- Closes the belt room in each side of a robot's forearm; one design should suit left and right. 400 a year.
- Datum: the wrist's cross axis, x = 0, positive toward the wrist; y across the forearm; height from its milled side face.
- Belt room: x = -408 to 40, y = ±40, with a round front end.
- M4 threads at (-415, 0), (46.5, 0), and at x = -372, -162 and -56 with y = ±38.5.
- The forearm's side is 100 to 108 mm high over its rounded edges and ends round at x = 54.
- Turning shafts stand up to 4 mm above the face, within the belt room.
- A gasket lies between, squeezed to 0.8 mm.
- Spatter, dust and splashes, IP54; knocks from work.

The shafts stand 4 mm proud, so a flat sheet won't do. The cover is a shallow tray, 475 x 90 x 10 mm. Its 3.5 mm crown leaves 6.5 mm inside; with the gasket, that is 3.3 mm of air over the shafts.

I cast it in A356: hot spatter doesn't burn through it, and one sand pattern gives the tray, its rim and the screw bosses together. The shape is symmetrical about its long axis, so the same casting fits both sides.

The rim is 6 mm wide along the sides and wider at the ends, where two of the screws pass. The other six have round bosses of 6.5 mm radius. Counterbores leave 5 mm of metal under each head, so the heads stay within the 10 mm height. Walls lean 3° to leave the sand, the outer edge is rounded to 4 mm, and the rim is milled flat for the gasket.

The model, in build123d:

```python
"""Side cover. The wrist's cross axis, the brief's x = 0, lies at x = 660 here; z = 0 is the milled rim, 0.8 above the forearm's face."""

from functools import cache
from typing import NamedTuple
from build123d import *

FOREARM_LENGTH = 660  # to the wrist centre
ALONG_Y = Plane((0, 0, 0), (1, 0, 0), (0, 1, 0))  # its y is the link's -z
ALONG_Z = Plane.XY


def grid(xs, ys):
    return [(x, y) for x in xs for y in ys]


def stand(on, level, way=1, at=(0, 0), turn=0):
    """The place of a round piece on the axis of a plane, its z along the axis or against it."""
    return on.location * Pos(*at, level) * Rot(0 if way > 0 else 180, 0, 0) * Rot(0, 0, turn)


PITCH = {3: 0.5, 4: 0.7, 5: 0.8, 6: 1, 8: 1.25, 10: 1.5, 12: 1.75, 16: 2}
CLEARANCE = {3: 3.4, 4: 4.5, 5: 5.5, 6: 6.6, 8: 9, 10: 11, 12: 13.5, 16: 18}
COUNTERBORE = {3: 6, 4: 8, 5: 10, 6: 11, 8: 15, 10: 18}
WASHER = {4: (9, 4.3, 0.8), 8: (16, 8.4, 1.6), 10: (20, 10.5, 2), 16: (30, 17, 3)}  # ISO 7089: across, hole, thick
GASKET_GAP = 0.8


class Screws(NamedTuple):
    """A set of cap screws along the axis of a plane: the heads bear at one level, and the thread starts at another."""

    m: int
    length: int
    points: list
    head: float
    face: float
    on: Plane = ALONG_Z

    @property
    def way(self):
        return 1 if self.face > self.head else -1

    @property
    def thread(self):
        return self.length - abs(self.face - self.head) + 2 * PITCH[self.m]

    def places(self, frame):
        return [frame * stand(self.on, self.head, -self.way, p) for p in self.points]

    @property
    def under_washer(self):
        return self.head + self.way * WASHER[self.m][2]


FOREARM_SIDE = 84
SIDE_POCKET_R = 40
COVER_BOSS_R = 6.5
COVER_BOSSES = grid((288, 498, 604), (-38.5, 38.5))
COVER_POINTS = COVER_BOSSES + grid((245, FOREARM_LENGTH + 46.5), (0,))
COVER_BACK, COVER_HALF, COVER_NOSE, COVER_H, COVER_WALL, COVER_RIM, COVER_STOCK = 238, 45, 53, 10, 3.5, 6, 2
COVER_SEAT, COVER_SCREW_SEAT = FOREARM_SIDE + GASKET_GAP, 5
COVER_SCREWS = [Screws(4, 12, COVER_POINTS, side * (COVER_SEAT + COVER_SCREW_SEAT), side * FOREARM_SIDE, ALONG_Y) for side in (-1, 1)]


def rounds(d, start, end, on=ALONG_Z, points=((0, 0),), mode=Mode.ADD):
    """Cylinders between two levels."""
    with Locations(*[on.location * Pos(*p, (start + end) / 2) for p in points]):
        Cylinder(d / 2, abs(end - start), mode=mode)


def block(xs, ys, zs, mode=Mode.ADD):
    with Locations((sum(xs) / 2, sum(ys) / 2, sum(zs) / 2)):
        Box(*(abs(b - a) for a, b in (xs, ys, zs)), mode=mode)


def prism(sketch, start, end, on=ALONG_Z, taper=0, mode=Mode.ADD):
    """Extrudes a sketch from one level to another; it narrows by the taper on the way."""
    for face in sketch.faces():
        face = on.location * Pos(0, 0, start) * face
        face = face if face.normal_at().dot(on.z_dir) * (end - start) > 0 else -face
        extrude(face, abs(end - start), taper=taper, mode=mode)


def cleared(screws, sunk_from=None, past=0, mode=Mode.ADD):
    """The clearance holes of a set of screws, counterbored from a level down to their heads."""
    rounds(CLEARANCE[screws.m], screws.head, screws.face + screws.way * past, screws.on, screws.points, mode)
    if sunk_from is not None:
        rounds(COUNTERBORE[screws.m], sunk_from, screws.head, screws.on, screws.points, mode)


def own(screws):
    """The same set of screws, along the part's own z axis."""
    return screws._replace(on=ALONG_Z)


def side_outline(back, half, nose, corner):
    """Square at the rear, with a round front end toward the wrist."""
    with BuildSketch() as outline:
        with BuildLine():
            Polyline((FOREARM_LENGTH + nose - half, half), (back, half), (back, -half), (FOREARM_LENGTH + nose - half, -half))
            ThreePointArc((FOREARM_LENGTH + nose - half, -half), (FOREARM_LENGTH + nose, 0), (FOREARM_LENGTH + nose - half, half))
        make_face()
        fillet(outline.vertices().sort_by(Axis.X)[:2], corner)
    return outline.sketch


def cover_hollow():
    with BuildSketch() as hollow:
        add(side_outline(COVER_BACK + COVER_RIM + 6, COVER_HALF - COVER_RIM, SIDE_POCKET_R - 1, 8))
        with Locations(*COVER_BOSSES):
            Circle(COVER_BOSS_R, mode=Mode.SUBTRACT)
        offset(amount=-4)
        offset(amount=4)
    return hollow.sketch


@cache
def cover_skin():
    """Its own z points away from the forearm; both sides take the same cover."""
    with BuildPart() as cover:
        prism(side_outline(COVER_BACK, COVER_HALF, COVER_NOSE, 14), -COVER_STOCK, COVER_H, taper=3)
        fillet(cover.faces().sort_by(Axis.Z)[-1].edges(), 4)
    return cover.part


@cache
def cover_core():
    with BuildPart() as core:
        prism(cover_hollow(), -COVER_STOCK, COVER_H - COVER_WALL, taper=3)
        fillet(core.faces().sort_by(Axis.Z)[-1].edges(), 2)
    return core.part


SIDE_COVER_SCREWS = own(COVER_SCREWS[1])._replace(head=COVER_SCREW_SEAT, face=0)

with BuildPart() as cover:
    add(cover_skin())
    add(cover_core(), mode=Mode.SUBTRACT)
    block((200, 730), (-60, 60), (-5, 0), Mode.SUBTRACT)
    cleared(SIDE_COVER_SCREWS, COVER_H, mode=Mode.SUBTRACT)

result = cover.part
```
